In a robot's wrist, a rotary drive turns a small frame inside a tube. The frame's two uprights carry the tool. The part wanted here is the base that joins the uprights to the drive.

- Drive output: a 64 mm steel flange with a centring recess of 24 mm diameter, 5 mm deep, and four M6 threads on a 44 mm circle. It gives up to 140 N m. The drive's fixed housing, 88 mm across, ends 4 mm below the flange's face.
- Uprights: aluminium, 10 mm thick, standing at 30 to 40 mm either side of the axis. Each has two M5 threads in its lower end, 20 mm either side of the drive's axis, and a 4 mm dowel hole midway between them.
- A bearing at the far end of the uprights must run true with the drive, so the base has to pass the drive's centre on to them.
- The tube's bore is 128 mm. Cables lie along its wall and take up 10 mm all round.
- Assembly goes from the uprights to the drive, and nothing may stand up between the uprights.
- Quantity: one a year.

Concentricity decides the process. The disc is turned from 6061 with its pilot, 23.98 mm across and 4 mm deep, which stops short of the recess's floor. The mill then finds that pilot and reams two 4 mm dowel holes from it, 35 mm out. The drive's centre thus reaches the uprights through fits and not through screw clearance.

The cables leave a circle of 108 mm. At 102 mm the disc keeps 3 mm from them, and its edges are bevelled by 2 mm.

Two sets of countersunk holes face opposite ways. Four M5 come from below into the uprights and are fitted first; their heads must be flush, because they pass 4 mm above the drive's fixed housing. Four M6 then go down into the flange and leave the floor between the uprights clear.

At 140 N m each M6 sees 140 / (4 x 0.022) = 1.6 kN, about 90 MPa across its core even if the joint slips. Each dowel would take 2 kN. Ten millimetres of thickness holds both sets of heads.

CAD program (CadQuery, mm):

```python
"""Cradle foot."""

import cadquery as cq

SMALL_DOWEL = (4, 12)
ROLL_PILOT = (24, 4)
ROLL_OUT_PCD = 44
CRADLE_Y = 30
CRADLE_T = 10
CRADLE_BOLT_X = 20
CRADLE_D = 102
METRIC_CLEAR = {5: 5.5, 6: 6.6}


def clear(m):
    """Clearance holes; a sunk one takes an ISO 10642 head."""
    return METRIC_CLEAR[m], 2.24 * m, 90


def make_cradle_foot():
    """It turns with the drive and carries the frame's two uprights. A pilot centres it on the drive, and dowels carry that centre up into the uprights"""
    (pilot, deep), t = ROLL_PILOT, CRADLE_T
    upright_pitch = 2 * (CRADLE_Y + t / 2)
    top = cq.Workplane("XY", origin=(0, 0, t))
    underside = cq.Workplane("XY").workplane(invert=True)

    spigot = (
        cq.Workplane("XY")
        .circle((pilot - 0.02) / 2)
        .extrude(-deep)
        .faces("<Z")
        .edges()
        .chamfer(0.5)
    )
    return (
        cq.Workplane("XY")
        .circle(CRADLE_D / 2)
        .extrude(t)
        .edges("%CIRCLE")
        .chamfer(2)
        .union(spigot)
        # drive
        .copyWorkplane(top)
        .polarArray(ROLL_OUT_PCD / 2, 45, 360, 4)
        .cskHole(*clear(6))
        # side
        .copyWorkplane(underside)
        .rarray(2 * CRADLE_BOLT_X, upright_pitch, 2, 2)
        .cskHole(*clear(5))
        # dowels
        .copyWorkplane(top)
        .pushPoints([(0, s * upright_pitch / 2) for s in (-1, 1)])
        .hole(SMALL_DOWEL[0])
    )


result = make_cradle_foot()
```
